Arc chutes push by hand into the windows of a 690 V knife switch, and each needs two side walls, 240,000 a year in all, that hold ten steel plates and a lid while arcs burn between them. Measured from the shaft axis, the housing's face is 48.5 mm out, its window is 32 mm wide and 62 mm high, less the mould's draft, which leaves 61.64 mm at the outer face of one cheek and 61.73 mm at the other's, a 45 mm bearing ring surrounds the shaft inside, and arcs start on contact edges 18 to 41 mm out and 21 to 30 mm above and below. The inner faces stand 27 mm apart; the plates' tabs, 3×1.2 mm, lie 91 and 114 mm from a point 55 mm behind the axis, at 5, 7.5, 10, 12.5 and 15° above and below level, and the lid's tabs, 8×1.5 mm, lie 73.15 mm out, at level and 30 mm above and below.

A flat plate with slots is enough, because the tabs of plates and lid tie two of them into a box. It is compression moulded in arc-resistant SMC and parted at one face. At 1.5 mm thick, two cheeks make the chute 30 mm wide, which leaves 1 mm each side in the window for the tabs' heads.

The part inside the window is 61.2 mm high. That is 0.8 mm under the window's full height, of which the draft leaves 0.44 mm of play at one cheek and 0.53 mm at the other. At 61.6 mm, only 0.04 and 0.13 mm would be left, less than moulded parts vary, so a chute could jam short of its stop. Outside, the cheek grows to 77 mm, and these shoulders stop the chute against the housing's face. The inner edge is hollowed to 23.5 mm radius, 1 mm clear of the bearing ring. The horns left above and below reach in beside the contact edges, where the arcs start.

Twenty slots of 3.3 × 1.5 mm take the plates and three take the lid. The closest plate slots are 91 mm × 2.5° = 4 mm apart, so 2.5 mm of material stays between them. The outline is symmetrical about level, so one cheek serves both sides.

The model, in CadQuery:

```python
"""Cheek."""

from math import cos, radians, sin
import cadquery as cq

BODY = 97
WINDOW_H = 62
RING_D = 45
RUN = 0.4
SEAT = 0.3
CHUTE_H = 77
CHUTE_OUT = 75.5
CHEEK_T = 1.5
LID_IN = 1.6
CHEEK_KNEE, CHEEK_HORN = 34, 60
LID_TABS, LID_TAB = (-30, 0, 30), 8
FAN, FAN_CENTRE, FAN_R = (5, 7.5, 10, 12.5, 15), -55, 82
SPLITTER_T = 1.2
TABS = (9, 32)
TAB_W = 3


def polar(r, angle):
    return r * cos(radians(angle)), r * sin(radians(angle))


def about_x(corners):
    return [*corners, *[(x, -y, r) for x, y, r in corners[::-1] if y]]


def plate(corners, thickness):
    """The plate inside corners (x, y, radius)."""
    body = cq.Workplane("XY").polyline([c[:2] for c in corners]).close().extrude(thickness)
    for x, y, r in corners:
        if r:
            body = body.edges("|Z").edges(cq.selectors.NearestToPointSelector((x, y, thickness / 2))).fillet(r)
    return body


# RUN above and below, since the housing's draft takes up to 0.36 of the play
SILL, HOLLOW = WINDOW_H / 2 - RUN, RING_D / 2 + 1
CHEEK = about_x([(CHUTE_OUT, CHUTE_H / 2, 0.8), (BODY / 2, CHUTE_H / 2, 0.8), (BODY / 2, SILL, 0), (CHEEK_KNEE, SILL - 1, 20),
                 (*polar(HOLLOW + 0.4, CHEEK_HORN), 0.8), (HOLLOW / cos(radians(50)), 0, HOLLOW)])
LID_AT = CHUTE_OUT - LID_IN - CHEEK_T / 2

lid_slots = (
    cq.Workplane("XY")
    .pushPoints([(LID_AT, y) for y in LID_TABS])
    .rect(CHEEK_T + SEAT, LID_TAB + SEAT)
    .extrude(CHEEK_T)
)
fan_slots = (
    cq.Workplane("XY")
    .pushPoints([(FAN_R + tab, 0) for tab in TABS])
    .rect(TAB_W + SEAT, SPLITTER_T + SEAT)
    .extrude(CHEEK_T)
)

cheek = plate(CHEEK, CHEEK_T).cut(lid_slots)
for angle in FAN:
    for way in (1, -1):
        cheek = cheek.cut(fan_slots.rotate((0, 0, 0), (0, 0, 1), way * angle).translate((FAN_CENTRE, 0, 0)))

result = cheek
```
